The shoulder belt of a robot arm runs in an open pocket in a metal cheek, which needs a removable cover. Datum: shoulder axis on the cheek's rim face, x toward the motor, heights outward.

- Rim: outside edge of 60 mm radius round x 0 and 50 mm round x 107.4, joined by tangents; 4 mm wide, and widened inward to a 5 mm radius round each M3 thread.
- M3 threads: x 14.5, 54.4 mm to each side; x 103, 46.1 mm to each side.
- Motor pulley: 20.3 mm radius at x 107.4, ±1.5 mm, up to a height of 8.2 mm. The rest of the drive is lower.
- A soft foam gasket, 2 mm thick, lies on the rim; it should be squeezed by about a third.
- IP54 in coolant mist; people may brush past.
- One-pull mould; 300 a year.

A shallow dish moulded in PC-ABS covers the pocket with 2.5 mm of wall. It is 13 mm high, so its inside stands at 10.5 mm and clears the motor pulley by 2.3 mm.

The outline is the rim's own, 217 × 120 mm. Most of the height is a 45° bevel with a 3 mm round at the top, since people pass close by. The bevel also lets the dish leave its mould easily.

Sealing depends on a fixed squeeze. A recess 1.3 mm deep takes the 2 mm gasket, which is 35%, behind a 1 mm outer lip. At each of the four screws the plastic comes down to the metal on a land, so a hard-driven screw can't crush the foam or bow the cover. The gasket passes inside these lands, which keeps the screw holes outside the seal.

The screws sit in bosses, with 3 mm of plastic under their heads. The bevel cuts these bosses open toward the edge, so each head stands up to 1.6 mm out of the slope there; people who brush past can touch it, but its rim is chamfered.

CAD program (CadQuery, mm):

```python
"""Shoulder belt cover."""

import math
import cadquery as cq

DRAFT = 1.1  # on castings and mouldings
CLEARANCE = 3.4
COUNTERBORE = 6.2

# The cover's outline, from the joint at the origin along +x to the motor
JOINT_R, MOTOR_R = 60, 50
LENGTH = 107.4  # between the belt's centres
SCREWS = ((14.5, 54.4), (103, 46.1))
HEIGHT, BEVEL = 13, 11
COVER_WALL, COVER_LIP, POCKET_WALL, BOSS_R, LAND_R, SCREW_SEAT = 2.5, 1, 4, 5, 2.8, 3
GASKET_ROOM = 1.3


def taper(depth):
    return depth * math.tan(math.radians(DRAFT))


def oval(inset=0, z=0):
    """The outline round a circle at the origin and one along +x."""
    r0, r1 = JOINT_R - inset, MOTOR_R - inset
    angle = math.acos((r0 - r1) / LENGTH)
    c, s = math.cos(angle), math.sin(angle)
    return (
        cq.Workplane("XY", origin=(0, 0, z))
        .moveTo(r0 * c, r0 * s)
        .threePointArc((-r0, 0), (r0 * c, -r0 * s))
        .lineTo(LENGTH + r1 * c, -r1 * s)
        .threePointArc((LENGTH + r1, 0), (LENGTH + r1 * c, r1 * s))
        .close()
    )


rim_screws = [(x, hand * y) for x, y in SCREWS for hand in (1, -1)]

# Outer shape
skirt = HEIGHT - BEVEL
cover = (
    oval().extrude(skirt)
    .union(oval(z=skirt).extrude(BEVEL, taper=45))
    .faces(">Z").edges().fillet(3)
)

# Each boss widens from its tip at z = 0 toward the wall that it stands on
boss = cq.Solid.makeCone(BOSS_R, BOSS_R + taper(HEIGHT), HEIGHT)
bosses = cq.Workplane("XY").pushPoints(rim_screws).eachpoint(lambda loc: boss.moved(loc), True)

# The lands on which the screws clamp the cover to the metal; the gasket passes inside them
lands = (
    cq.Workplane("XY")
    .pushPoints([(x, y + math.copysign(BOSS_R, y)) for x, y in rim_screws])
    .slot2D(2 * (BOSS_R + LAND_R), 2 * LAND_R, 90)
    .extrude(GASKET_ROOM)
)
gasket_room = oval(COVER_LIP).extrude(GASKET_ROOM).cut(lands)

hollow_skirt = skirt + 0.3
hollow = (
    oval(POCKET_WALL).extrude(hollow_skirt)
    .union(oval(POCKET_WALL, hollow_skirt).extrude(HEIGHT - COVER_WALL - hollow_skirt, taper=45))
    .cut(bosses)
    .union(gasket_room)
)

# Rim screws, with moulded counterbores
screw = (
    cq.Workplane("XZ")
    .polyline([
        (0, 0),
        (CLEARANCE / 2, 0),
        (CLEARANCE / 2, SCREW_SEAT),
        (COUNTERBORE / 2, SCREW_SEAT),
        (COUNTERBORE / 2 + taper(HEIGHT - SCREW_SEAT), HEIGHT),
        (0, HEIGHT),
    ])
    .close()
    .revolve(360, (0, 0, 0), (0, 1, 0))
    .val()
)
screw_holes = cq.Workplane("XY").pushPoints(rim_screws).eachpoint(lambda loc: screw.moved(loc), True)

result = cover.cut(hollow).cut(screw_holes)
```
